Lifts the nose and the tail of a 43 g toy quadcopter, turning clockwise seen from above.

- Shaft: 1.0 mm steel, standing 5 mm out of the flat top of the motor's housing. In use the shaft may sink by 0.2 mm.
- Duct: 47 mm bore, on the same axis.
- Thrust: 0.11 N in a hover, 0.22 N at most.
- Speed: 26,000 rpm in a hover, 36,000 flat out, up to 40,000 in a climb. The motor gives about 1 mN m.
- Pushed on and pulled off by hand, with no more than 40 N, and never loose in flight.
- It hits carpets, walls and furniture daily, and should bend before it breaks.
- 200,000 a year.

PP bends where a stiffer plastic would snap, and moulding gives every blade the same twist.

The diameter is 42 mm, which leaves 2.5 mm to the duct. Two blades fall from about 31° of pitch near the hub to 13° at the tip. They are widest, 6.5 mm, at a radius of 12. They are up to 0.9 mm thick in the middle and 0.5 at the edges. I expect 8 to 12 MPa at the root flat out, still to be tested.

The hub is 3.8 mm across. Its bore guides the shaft at 1.04 mm and grips only the last 1.6 mm, at 0.95 ± 0.03, so even the widest bore holds. A short grip keeps the push to an estimated 20 to 40 N. At 20 N, friction still carries 20 × 0.5 = 10 N mm, ten times the motor's torque.

The shaft bottoms 4.3 mm deep, so the hub runs 0.7 mm above the housing, and 0.5 if the shaft sinks.

The part in CadQuery (millimetres):

```python
"""Propeller A. Clockwise from above: nose and tail.

z = 0 is the hub's underside, 0.7 above the flat top of the motor's housing.
POD_TOP (that flat top), MOTOR_Z and HUB_Z are heights above the ground on which the toy stands.
"""

import math
import cadquery as cq

LEAD_IN = 0.3
WALL = 1
POD_TOP = 22
MOTOR_Z = POD_TOP - WALL
SHAFT_D = 1
SHAFT_OUT = 6
PROP_D, HUB_D, HUB_H, HUB_Z, BLADE_Z = 42, 3.8, 6.6, POD_TOP + 0.7, 4.5
HUB_DIMPLE_D = 1.4
HUB_BORE, HUB_GRIP, HUB_GUIDE = SHAFT_D - 0.05, 1.6, SHAFT_D + 0.04  # pressed on the end of the 1 mm shaft only: on and off with about 30 N
BLADE_T, BLADE_EDGE, BLADE_CAMBER = 0.9, 0.5, 0.04
BLADE = [(1.2, 2.6, 32), (2.5, 3.3, 31.5), (4, 4.4, 31), (8, 5.9, 26), (12, 6.5, 21), (15.5, 6.2, 17), (18, 5.4, 15), (19.6, 4.2, 14), (20.5, 2.8, 13),
         (PROP_D / 2, 1, 13)]  # radius, width in plan, pitch angle


def tan(degrees):
    return math.tan(math.radians(degrees))


def blade_line(width, angle, hand, lift, swell=0):
    """Trailing edge, middle and leading edge (y, z) of a blade's camber line, raised by lift, and by swell more in the middle."""
    rise = width / 2 * tan(angle)
    return [(-hand * width / 2, BLADE_Z - rise + lift), (0, BLADE_Z + BLADE_CAMBER * width + lift + swell), (hand * width / 2, BLADE_Z + rise + lift)]


def turned(*profile):
    """A round part from its half section (radius, z)."""
    return cq.Workplane("XZ").polyline(profile).close().revolve(360, (0, 0), (0, 1))


hand = -1

sections = []
for radius, width, angle in BLADE:
    swell = (BLADE_T - BLADE_EDGE) / 2 * min(1, width / HUB_D)
    back = blade_line(width, angle, hand, BLADE_EDGE / 2, swell)
    face = blade_line(width, angle, hand, -BLADE_EDGE / 2, -swell)
    section = (
        cq.Workplane("YZ", origin=(radius, 0, 0))
        .moveTo(*back[0])
        .threePointArc(back[1], back[2])
        .lineTo(*face[2])
        .threePointArc(face[1], face[0])
        .close()
    )
    sections.append(section.val())
blade = cq.Workplane(obj=cq.Solid.makeLoft(sections))

r, band = HUB_D / 2, 1.4
bore, guide, deep = HUB_BORE / 2, HUB_GUIDE / 2, MOTOR_Z + SHAFT_OUT - HUB_Z  # the shaft bottoms; the gap over the motor's housing is more than the shaft can sink
prop = (
    turned((0, 0), (r - 0.3, 0), (r, BLADE_Z - band), (r, BLADE_Z + band), (r - 0.05, HUB_H), (0, HUB_H))
    .edges(">Z")
    .fillet(0.4)
    .union(blade)
    .union(blade.rotate((0, 0, 0), (0, 0, 1), 180))
    .cut(turned((0, 0), (guide + LEAD_IN, 0), (guide, LEAD_IN), (guide, deep - HUB_GRIP - LEAD_IN), (bore, deep - HUB_GRIP), (bore, deep), (0, deep)))
    .cut(cq.Workplane("XY", origin=(0, 0, HUB_H)).circle(HUB_DIMPLE_D / 2).extrude(-1))
)

result = prop
```
